Please design the core of the lower radial magnet bearing in a pump whose rotor floats at 30,000 rpm. It must pull the shaft in X and Y, either way.

- Shaft: laminated journal, 59.7 mm across. The magnetic gap is 0.4 mm; touchdown bearings stop the shaft after 0.15 mm.
- Coils: eight, 120 turns each, slid onto the poles from inside. Opening 10 × 14 mm, outside 20 × 24 mm, 8 mm long radially, starting 32.5 mm from the axis. Two neighbours work as one magnet, at 1 A.
- Aluminium column: bore 98 ± 0.011 mm, with a ledge of 92 mm bore under the core. It may be heated to 140 °C for fitting, and the core must stay tight to 95 °C.
- A 3 mm key at 0° sets the angle; it reaches in to a radius of 47.5 mm.
- Wire bundles pass down through the core at 112.5° and 202.5°.

A 1 g knock asks for about 7 N here. Dry nitrogen in vacuum. 400 a year.

The control current changes all the time, and in solid steel eddy currents would delay the pull. The core is therefore a 14 mm stack of bonded 0.2 mm electrical sheets, laser-cut, then ground on the seat and the poles.

Eight straight poles, 10 mm wide, let the coils slide on from inside. They end on a 60.5 mm bore, which gives the 0.4 mm gap. At 1 A the field is 4πe-7 × 120 / 0.0004 = 0.38 T, and two poles of 10 × 14 mm pull with about 15 N, twice what the knock asks.

The ring behind the poles is 7 mm wide. It carries one pole's flux at 0.38 × 10 / 7 = 0.54 T, far from saturation.

With a pole at 0°, the spaces between poles fall at 112.5° and 202.5°, where the wires pass.

The outside is ground to 98.12 ± 0.01 mm. Aluminium outgrows steel by 11.6e-6 × 98 × 75 = 0.085 mm between 20 and 95 °C, so a core of 98.09 mm in a 98.00 mm bore would be held by only 0.005 mm, and in the widest bore, 98.011 mm, it would be loose by 0.006 mm. With 98.12 mm, at least 98.11 - 98.011 - 0.085 = 0.014 mm of grip is left at 95 °C, and at 140 °C the bore, 0.28 mm wider, still lets the core in. A groove at 0° takes the key.

The model, in CadQuery:

```python
"""Lower radial core."""

import cadquery as cq

COLUMN_BORE_R = 49
LOWER_H = 14
CORE_R = COLUMN_BORE_R + 0.06  # ground to 98.12 +-0.01 across, to stay tight to 95 C
KEY = 3
KEY_PLAY = 0.05
POLES = 8
POLE_W = 10
POLE_R = 30.25
BACK_R = 42
height = LOWER_H
stock = 0

poles = (
    cq.Workplane("XY")
    .polarArray((POLE_R + BACK_R) / 2, 0, 360, POLES)
    .rect(BACK_R - POLE_R + 4, POLE_W)
    .extrude(height)
)
bore = cq.Workplane("XY").circle(POLE_R - stock).extrude(height)
keyway = (
    cq.Workplane("XY")
    .center(COLUMN_BORE_R, 0)
    .rect(KEY, KEY + KEY_PLAY)
    .extrude(height)
)

core = (
    cq.Workplane("XY")
    .circle(CORE_R + stock)
    .circle(BACK_R)
    .extrude(height)
    .union(poles)
    .cut(bore)
    .cut(keyway)
)

result = core
```
